Behind the dish of a toy satellite sits a see-through blue ring with a studded look. It fills a 5 mm gap between the dish's flat back, 12 mm across, and the floor of a collar whose recess is 15.8 mm across and 1.6 mm deep. The dish's stem runs through the ring. It is 4.05 mm thick at the dish, narrows by 0.6 degrees a side away from it, and has four small crush ribs, 4.25 mm over their crests, on the first 2.4 mm. The ring is pushed on by hand and only has to stay put and look right indoors. One goes into each of 100,000 satellites a year.

See-through blue calls for tinted polycarbonate, moulded in a polished cavity.

The length is the 5 mm of the gap. The ring is 14.8 mm across, and twelve studs round it reach 15.5 mm, which still drops into the collar's 15.8 mm recess. The studs stop at 3.5 mm, so a plain rim shows next to the dish.

The bore is 4.15 mm at the dish end and narrows at the same 0.6 degrees as the stem. The stem's core passes freely and its ribs grip near the dish.

A solid ring would be about 5 mm thick and would show sink and bubbles in clear plastic. It is therefore hollowed from the collar's side to a hub and an outer wall, each about 1.1 mm, and an end web of 1.2 mm. The opening is hidden in the collar. All of it opens along the axis without slides.

The model, in build123d:

```python
"""Front band, from the collar's floor; z runs toward the dish."""

import math
from build123d import *

WALL = 1.2
DRAFT = 1.0  # degrees
PEG_DRAFT = 0.6  # degrees, on pegs, and on sockets that are deeper than 3
LEAD = 0.3  # lead-in chamfers
SPIGOT_D = 4.0
FRONT_BAND_R = 7.4
COLLAR_L = 2.2
FRONT_BAND_L = 5
ADD = Mode.ADD
CUT = Mode.SUBTRACT
ASIDE = Mode.PRIVATE
Z = Vector(0, 0, 1)


def facing(at, way):
    return Plane(origin=Vector(at), z_dir=way)


def polar(r, angle):
    return r * math.cos(math.radians(angle)), r * math.sin(math.radians(angle))


def outline(corners):
    """A face through corners (u, v), or (u, v, radius) where they are rounded."""
    spots, bends, edges = [Vector(c[0], c[1]) for c in corners], [], []
    for k, (p, c) in enumerate(zip(spots, corners)):
        a, b = (spots[k - 1] - p).normalized(), (spots[(k + 1) % len(spots)] - p).normalized()
        r, half = c[2] if len(c) > 2 else 0, math.radians(a.get_angle(b)) / 2
        bends.append((p + a * (r / math.tan(half)), p + (a + b).normalized() * (r / math.sin(half) - r), p + b * (r / math.tan(half))) if r else (p,))
    for bend, following in zip(bends, bends[1:] + bends[:1]):
        if len(bend) == 3:
            edges.append(Edge.make_three_point_arc(*bend))
        if (following[0] - bend[-1]).length > 1e-5:
            edges.append(Edge.make_line(bend[-1], following[0]))
    return upward(Face(Wire(edges)))


def upward(face):
    return face if face.normal_at().Z > 0 else -face


def turn(profile, plane=Plane.XY, mode=ADD, arc=360, start=0):
    """Revolves corners (radius, height) about the plane's normal."""
    face = plane.location * Rot(0, 0, start) * Plane.XZ.location * outline(profile)
    return place(revolve(face, Axis(plane.origin, plane.z_dir), arc, mode=ASIDE), mode)


def place(shape, mode=ADD):
    shape = Compound(shape) if isinstance(shape, list) else shape
    if mode != ASIDE:
        add(shape, mode=mode)
    return shape


def narrowing(length, draft):
    return length * math.tan(math.radians(draft))


def rod(at, way, d, length, draft=0, mode=ADD):
    return turn([(0, 0), (d / 2, 0), (d / 2 - narrowing(length, draft), length), (0, length)], facing(at, way), mode)


def socket(at, way, d, depth, draft=0, clear=0):
    """A hole from its mouth inward, with a lead-in; it is cleared for some way in front of the mouth."""
    r, lead = d / 2, min(LEAD, d / 12)
    mouth = [(0, -clear), (r + lead, -clear)] if clear else [(0, 0)]
    turn([*mouth, (r + lead, 0), (r - narrowing(lead, draft), lead), (r - narrowing(depth, draft), depth), (0, depth)], facing(at, way), CUT)


r = FRONT_BAND_R
length = FRONT_BAND_L
bore = SPIGOT_D + 2 * narrowing(FRONT_BAND_L + COLLAR_L, PEG_DRAFT)
draft = PEG_DRAFT

with BuildPart() as part:
    rod((0, 0, 0), Z, 2 * r, length, DRAFT)
    for k in range(12):
        turn([(0, 0), (0.9, 0), (0.85, length * 0.7, 0.6), (0, length * 0.7)], facing((*polar(r - 0.55, 15 + 30 * k), 0), Z))
    turn([(SPIGOT_D / 2 + WALL, length - WALL), (r - WALL, length - WALL), (r - WALL + 0.08, 0), (SPIGOT_D / 2 + WALL - 0.08, 0)], mode=CUT)
    socket((0, 0, length), -Z, bore, length, draft)

result = part.part
```
